This shaft passes a servo's turning motion to a robot's upper arm or neck, while bearings take the limb's load. Heights are from the servo's face. The drive comes from a disc whose top is at 5 mm, with two 3 mm pins at x = ±7 that reach up to 12 mm. The pins have a position tolerance of 0.05 mm. Four screw heads, 3.8 mm across and 2 mm high, stand on the disc on a 16 mm circle at 45°.

Two 6805 bearings (25 × 37 × 7) sit at 8.5 to 15.5 and 22 to 29 mm, with a loose spacer between their inner rings and a 1.5 mm ring on top. The limb's plate lies at 30.5 mm, with four M3 clearance holes on an 18 mm circle at 45°. The servo stalls at 4.1 N m, and a blocked hand can bend the joint with 10 N m. No thrust may reach the servo, and play in rotation shows at the hand. We need fifteen a year.

The hub has to turn with the servo yet be held endwise by its bearings alone. It therefore slides on the two pins and stops 0.5 mm above the disc. A 28.5 mm shoulder sits under the lower bearing. The limb's plate, screwed to the top, keeps rings and spacer down on it.

Torque loads each pin with 4,100/14 = 293 N. Over 6.5 mm of engagement that presses the aluminium with 15 MPa. The holes are reamed 3.03 mm, with a position tolerance of 0.05 mm, since more room there would be play at the hand. They run right through.

Disc and hub are reamed as a pair. Made apart, the pins' spacing could be out by 0.05 mm in the disc and the holes' by as much in the hub, 0.1 mm together, and the holes take up only 0.03 mm, so the pins could jam or not enter. The disc is therefore clamped on the hub's lower face, with its four screw holes over the middles of the hub's recesses and its bore set true to the hub's centre by a dial gauge, and both are drilled and reamed through together at 2.98 mm, the pins' press fit in the disc. Then the hub's holes alone are opened to 3.03 mm, and the pins are pressed into the disc. A mark on each keeps the two a pair, and the same way round. The disc's designer is asked to leave its two pin holes to this step.

6061 bar is turned to 24.98 mm, so the bearings slide on and are bonded. The body stays solid, which leaves metal for four M3 threads, 8 mm deep. Four blind recesses in the lower face, 4.5 mm wide and 2.5 mm deep, clear the disc's screw heads.

CAD program (CadQuery, mm):

```python
"""Twist hub. Its bearings alone hold it along the axis: it slides on the driver's pins."""

import math
import cadquery as cq

PITCH = {2: 0.4, 2.5: 0.45, 3: 0.5, 4: 0.7, 5: 0.8, 8: 1.25}
CLEAR = {1.7: 1.9, 2: 2.2, 2.2: 2.6, 2.5: 2.7, 2.9: 3.4, 3: 3.4, 4: 4.5, 5: 5.5}
SHEET = 3
LEAD_IN = 0.4
BEARINGS = {"6805": (25, 37, 7, 28.8), "6801": (12, 21, 5, 14.9), "6704": (20, 27, 4, 22.2), "F688": (8, 16, 5, 10.6), "695": (5, 13, 4, 7.6), "624": (4, 13, 5, 6.9)}
SLIP = 0.02
HORN_H = 2
HORN_PCD = 16
NOSE_D = 28.5
TWIST_HUB_TOP = 30.5
TWIST_SEAT = 8.5
TWIST_PCD = 18
DRIVER_SEAT = 3.03
DRIVER_PINS = [(-7, 0), (7, 0)]
DRIVER_FLOAT = 0.5


def polar(radius, angle):
    return radius * math.cos(math.radians(angle)), radius * math.sin(math.radians(angle))


def four(circle, start=45):
    return [polar(circle / 2, start + 90 * k) for k in range(4)]


def holes(d, points, face, depth):
    """Cutters for round holes from the height face; depth counts along Z."""
    return cq.Workplane("XY", origin=(0, 0, face)).pushPoints(points).circle(d / 2).extrude(depth)


def tapped(body, size, points, face, depth):
    """Blind threads from a face, drilled two pitches deeper; depth counts along the axis."""
    drilled = depth + math.copysign(2 * PITCH[size], depth)
    return body.cut(holes(size, points, face, depth)).cut(holes(round(size - PITCH[size], 1), points, face, drilled))


SHAFT_D = BEARINGS["6805"][0]

foot = HORN_H + SHEET + DRIVER_FLOAT
nose = (
    cq.Workplane("XY", origin=(0, 0, foot))
    .circle(NOSE_D / 2)
    .extrude(TWIST_SEAT - foot)
    .edges("<Z")
    .chamfer(LEAD_IN)
)
shaft = (
    cq.Workplane("XY", origin=(0, 0, TWIST_SEAT))
    .circle((SHAFT_D - SLIP) / 2)
    .extrude(TWIST_HUB_TOP - TWIST_SEAT)
    .edges(">Z")
    .chamfer(0.5)
)
part = nose.union(shaft)

part = part.cut(holes(DRIVER_SEAT, DRIVER_PINS, foot, TWIST_HUB_TOP - foot))  # reamed 2.98 together with the driver, then opened here; the two stay a marked pair
part = part.cut(holes(CLEAR[4], four(HORN_PCD), foot, 2.5))  # over the driver's screws
cone = cq.Solid.makeCone(CLEAR[4] / 2, 0, 0.3 * CLEAR[4])
part = part.cut(
    cq.Workplane("XY", origin=(0, 0, foot + 2.5))
    .pushPoints(four(HORN_PCD))
    .eachpoint(lambda loc: cone.moved(loc), True)
)
part = tapped(part, 3, four(TWIST_PCD), TWIST_HUB_TOP, -8)

result = part
```
